- A vacuum slab lifter has two handle arms. Along the inner side of each, this part guards one soft air tube: 10 mm on the left arm, 6 mm on the right.
- It lies against the arm, a 32 mm stainless tube. Its front end meets the rear face of a stainless block, the datum.
- The air tube enters from above, centred 556 mm behind the datum, and leaves underneath, centred at 73 mm. Rubber edging, 0.5 mm thick, lines both openings.
- On the right arm, a cable tie at 718 mm holds two more tubes down on it.
- The lifter's leg stands at 765.5 mm. The open rear end takes a plug with a 3 mm head.
- It sees knocks, water and stone dust, but no working load.
- 600 a year.

- It is 16 x 1 mm tube in 304, sawn to length with two milled slots. It can be welded to the stainless arm and block, and needs no paint in the wet.
- The 14 mm bore leaves 4 mm of play round the larger air tube, so that it can be drawn through.
- Each slot is 12.5 mm wide. With the edging in, 11.5 mm stays open for the 10 mm tube. The tube slants in: at 30 degrees it takes 10 / sin 30 = 20 mm of length, and more for its bend, so the slots are 40 mm long.
- At 758 mm it reaches past the cable tie. With the plug's head on, 4.5 mm is left to the leg.
- Both slots lie on the tube's vertical centre line, so one piece fits either arm.

The model, in FreeCAD:

```python
"""Inner conduit. Origin: middle of the open rear end; z runs rearward, so the brief's datum lies at z = -758, and y points down."""

import FreeCAD as App
import Part
from FreeCAD import Vector

CONDUIT_D, CONDUIT_WALL, CONDUIT_SLOT = 16, 1, (40, 12.5)
CONDUIT_END_Y, REAR_SLOT_Y, FRONT_SLOT_Y = -20, -222, -705
BLOCK_Y = -798
BLOCK = 40
Y = Vector(0, 1, 0)
CONDUIT_L = CONDUIT_END_Y - BLOCK_Y - BLOCK / 2


def slot_face(length, width, z):
    """Slot in the XZ plane, long along Z and centred at height z."""
    r = width / 2
    h = length / 2 - r
    a = Vector(-r, 0, z - h)
    b = Vector(-r, 0, z + h)
    c = Vector(r, 0, z + h)
    d = Vector(r, 0, z - h)
    edges = [
        Part.LineSegment(a, b).toShape(),
        Part.Arc(b, Vector(0, 0, z + h + r), c).toShape(),
        Part.LineSegment(c, d).toShape(),
        Part.Arc(d, Vector(0, 0, z - h - r), a).toShape(),
    ]
    return Part.Face(Part.Wire(edges))


front_slot = 1

base = Vector(0, 0, -CONDUIT_L)
conduit = Part.makeCylinder(CONDUIT_D / 2, CONDUIT_L, base)
conduit = conduit.cut(Part.makeCylinder(CONDUIT_D / 2 - CONDUIT_WALL, CONDUIT_L, base))
for y, side in ((REAR_SLOT_Y, -1), (FRONT_SLOT_Y, front_slot)):
    slot = slot_face(*CONDUIT_SLOT, y - CONDUIT_END_Y)
    conduit = conduit.cut(slot.extrude(Y * (side * CONDUIT_D)))

result = conduit
Part.show(result)
```
